Please design the front piece of a small drone's body. It closes the front between the lower shell and the canopy, and holds two headlamps.

Datum: x from the middle plane, y toward the tail from the rotors' centre, z up from the floor.

- The lower shell ends at z 30. Its edge runs from (±16.6, -87.3) to (±30.3, -65), and the nose continues it.
- Two bosses of that shell, 5.6 mm across, reach z 31 at (±15.1, -79.6). A 1.7 mm thread-forming screw comes up through each, to z 36.
- The canopy's brim lies above, with its underside at z 40.95. The canopy's side walls begin at y -66.35.
- Two 3 mm lamps point forward at x ±21.7, z 38. They go in from behind and are glued, and their flanges sit at y -71.3.
- An antenna wire needs |x| < 12 free, back from y -85.

It takes knocks in crashes. We need 100,000 a year, and a mould may have one side pull.

The nose has to fill a gap between two shells, take two screws from below and show two lamps to the front. ABS, injection moulded, takes knocks and matches such a body.

It is a frame, open above, below and behind, because the neighbouring shells close it. That leaves the middle free for the antenna wire and lets one core form the whole inside. The front wall is 1 mm thick. The top is at z 40.8, which leaves 0.15 mm under the brim.

On each side a block holds a lamp pocket that widens toward the front. One slide draws both pockets and their 3.1 mm lamp holes. The wall behind each pocket is 1 mm thick, and the lamp's flange rests on its back. Left solid under the pocket, the block would be 2 to 3.6 mm thick beside walls of 1 mm, and would sink and cool slowly. So the same core hollows it from below, 0.9 to 2.3 mm deep, and leaves about 1 mm under the pocket and at the sides. Round the boss's recess it leaves a lip of 0.6 mm: with 1 mm there, the core's ridge between the lip and the front wall would be only 0.2 mm wide, and now it is 0.6 mm.

The screw bosses merge into the blocks' inner walls. Under each boss a round recess of 6.2 mm, 1 mm deep, is cut into the block. It fits round the outer side of the shell's 5.6 mm boss, with 0.3 mm to spare, and roughly places the nose before the screws go in. The pilot holes run to z 39.8, well past the screws' tips.

The part in CadQuery (millimetres):

```python
"""Nose."""

import math
import cadquery as cq

WALL = 1.0
DRAFT, PIN_DRAFT = 1, 0.6
SEAM_Z = 30
NOSE_Y = -87.3
CANOPY_END = 50
HULL = [(16.6, NOSE_Y), (30.3, -65), (30.3, -56), (25, -26), (25, 22), (20, CANOPY_END)]
NOSE_SCREW, NOSE_JOINT_Z, NOSE_TOP, NOSE_END = (15.1, -79.6), 31, 40.8, -66.5
EYE, EYE_FLOOR, EYE_LAMP = [(18.2, 32), (25.6, 33.6), (25, 39.7), (18.8, 39.7)], -72.4, (21.7, 38)


def tan(angle):
    return math.tan(math.radians(angle))


def left_right(points):
    """The points of the right side, followed by those of the left."""
    return [*points, *((-x, y) for x, y in reversed(points))]


def box_points(x0, x1, y0, y1):
    return [(x0, y0), (x1, y0), (x1, y1), (x0, y1)]


def plan(points):
    """A polygon at the height of the seam."""
    return cq.Workplane("XY", origin=(0, 0, SEAM_Z)).polyline(points).close()


def drafted(outline, taper):
    """The outline, extruded up to the top of the nose; it narrows on its way."""
    return outline.extrude(NOSE_TOP - SEAM_Z, taper=taper)


def turned(places, profile):
    """A profile of (radius, z), revolved about a vertical axis at each place."""
    solid = cq.Workplane("XZ").polyline(profile).close().revolve(360, (0, 0), (0, 1)).val()
    return cq.Workplane("XY").pushPoints(places).eachpoint(lambda loc: solid.moved(loc))


def posts(places, diameter, z, top, taper=PIN_DRAFT):
    """Round bosses, or the pins that form holes: diameter at the free end, top, and thicker toward the root, z."""
    return turned(places, [(0, z), (diameter / 2 + abs(top - z) * tan(taper), z), (diameter / 2, top), (0, top)])


def pilots(places, size, mouth, floor):
    """Pilot holes for thread-forming screws, 0.8 d, with a lead-in."""
    return turned(
        places,
        [
            (0, mouth),
            (0.55 * size, mouth),
            (0.41 * size, mouth + 0.3),
            (0.41 * size - (floor - mouth) * tan(PIN_DRAFT), floor),
            (0, floor),
        ],
    )


def nose_gap():
    """The front of the canopy that the nose takes."""
    return drafted(plan(box_points(-32, 32, NOSE_Y - 5, NOSE_END)), DRAFT)


def eye_pockets():
    """The two lamp pockets with their holes, which a slide forms from the front."""
    return (
        cq.Workplane("XZ", origin=(0, EYE_FLOOR - 16, 0))
        .polyline(EYE)
        .close()
        .offset2D(16 * tan(PIN_DRAFT), "intersection")
        .workplane(offset=-16)
        .polyline(EYE)
        .close()
        .loft(ruled=True)
        .pushPoints([EYE_LAMP])
        .circle(1.55)
        .extrude(-WALL - 0.2)
        .mirror("YZ", union=True)
    )


def eye_hollows():
    """The rooms under the lamp pockets, which the core forms from below. A lip of 0.6 stays round the recess of each boss."""
    (x0, z0), (x1, z1) = EYE[:2]
    web = WALL + 0.1  # the pocket above comes lower toward the front
    return (
        cq.Workplane("XZ")
        .polyline([(x0 - 0.1, SEAM_Z), (x1, SEAM_Z), (x1, z1 - web), (x0, z0 - web)])
        .close()
        .extrude(-NOSE_Y)
        .intersect(drafted(plan(left_right(HULL)).offset2D(-WALL, "intersection"), DRAFT))
        .intersect(drafted(plan(box_points(0, 32, NOSE_Y - 5, EYE_FLOOR)), PIN_DRAFT))
        .cut(posts([NOSE_SCREW], 6.2 + 2 * 0.6, NOSE_TOP, SEAM_Z))
        .mirror("YZ", union=True)
    )


def nose_skin():
    return drafted(plan(left_right(HULL)), DRAFT).intersect(nose_gap())


def nose_room():
    """The inside of the nose, between the blocks that hold its eyes. It widens downward."""
    inner, floor = EYE[0][0] - WALL, EYE_FLOOR + WALL
    corners = left_right([
        (HULL[0][0] - 0.7, NOSE_Y + WALL),
        (inner - 0.1, NOSE_Y + 3),
        (inner - 0.1, floor),
        (25.2, floor),
        (30.3, NOSE_END + 3.5),
    ])
    return drafted(plan(corners), PIN_DRAFT)


def make_nose():
    screws = left_right([NOSE_SCREW])
    return (
        nose_skin()
        .cut(nose_room())
        .cut(posts(screws, 6.2, SEAM_Z, NOSE_JOINT_Z))
        .union(posts(screws, 4.2, NOSE_TOP, NOSE_JOINT_Z))
        .cut(pilots(screws, 1.7, NOSE_JOINT_Z, NOSE_TOP - WALL))
        .cut(eye_pockets())
        .cut(eye_hollows())
    )


result = make_nose()
```
